Cooling air in an aircraft's engine bay must pass through the cylinder fins, not slip round the sheet-metal shroud. Close the gap at the shroud's front.

- Datum: the aircraft's centre plane, and height above the ground.
- Shroud: a flat upright sheet, top at 292 mm, sides at ±118 mm. Its lower edge follows the belly 7 mm inside it.
- Belly: lowest at 223 mm, widest (±132 mm) at 307 mm, between them a superellipse with exponent 2.4 that leans in by 1.5 degrees.
- From 290 mm up, a fixed shell 2 mm thick stands inside the belly's line. At its lower edge its inner face is at ±128.3 mm.
- The engine, with its shroud, moves on rubber mounts. The belly stays still.
- Pressure: about 430 Pa, higher in front.
- Hot engine, petrol and oil mist.
- The engine is taken out downward.
- 24 a year.

The gap exists because the engine shakes, so the closure must bend. A flat flap does this, cut by water jet from 2 mm sheet. FKM stands the heat, petrol and oil together. It must not be laser cut: burning FKM gives off hydrogen fluoride, which is toxic.

The piece is a U, open at the top. It overlaps the shroud by 9 mm, which gives the adhesive a proper width. Along the belly another 6.7 mm stands free and ends 0.3 mm inside the belly's line, so it nearly closes the gap without rubbing at rest. At the flanks it stops at ±128 mm, to clear the shell. Just below the shell's edge this leaves a slit of 2 to 3 mm, which closes within 8 mm of height: a small leak.

It is bonded to the front of the sheet. The higher pressure is on that side and presses the flap onto the metal instead of peeling it off. The load is small: the free lip is widest at the flanks, 10 mm, where 430 Pa gives 4.3 N per metre, which 2 mm of rubber bears without folding. The flap comes out downward with the engine and its shroud.

The part in CadQuery (millimetres):

```python
"""Front shroud seal, laid flat: x runs across from the centre plane, y is the height above the ground, and the face at z = 2 is bonded to the shroud."""

import math
import cadquery as cq

# the hull's section at the shroud
HALF_WIDTH, KEEL = 132, 223
BODY_SEAM_Z = 307  # height of the widest line
FULLNESS = 2.4  # 2 is an ellipse
DRAFT = 1.5  # degrees
SHROUD_Z = 292
SHROUD_HALF = 118
SEAL_T, SEAL_LAP, SEAL_Y = 2, 9, 128  # rubber flaps close the gap that the engine needs to move


def sin(degrees):
    return math.sin(math.radians(degrees))


def cos(degrees):
    return math.cos(math.radians(degrees))


def hull_point(turn, inset):
    """turn: 0 on the right side, 90 on the keel, 180 on the left side."""
    half, high = HALF_WIDTH - inset, BODY_SEAM_Z - KEEL - inset
    r = (abs(cos(turn)) ** FULLNESS + abs(sin(turn)) ** FULLNESS) ** (-1 / FULLNESS)
    drop = high * r * abs(sin(turn))
    return ((half - sin(DRAFT) * drop) * r * cos(turn), BODY_SEAM_Z - drop)


def baffle(inset, half, top):
    """The body's section below the seam, less the inset, within these limits."""
    points = [hull_point(9 * k, inset) for k in range(21)]
    pull = (BODY_SEAM_Z - KEEL - inset) * math.pi / 20
    tangents = [(-sin(DRAFT) * pull, -pull), (-sin(DRAFT) * pull, pull)]
    limits = cq.Workplane("XY").box(2 * half, top, SEAL_T, centered=(True, False, False))
    return (
        cq.Workplane("XY")
        .spline(points, tangents=tangents, parameters=list(range(21)), scale=False)
        .close()
        .extrude(SEAL_T)
        .intersect(limits)
    )


result = baffle(0.3, SEAL_Y, SHROUD_Z).cut(baffle(7 + SEAL_LAP, SHROUD_HALF - SEAL_LAP, 400))
```
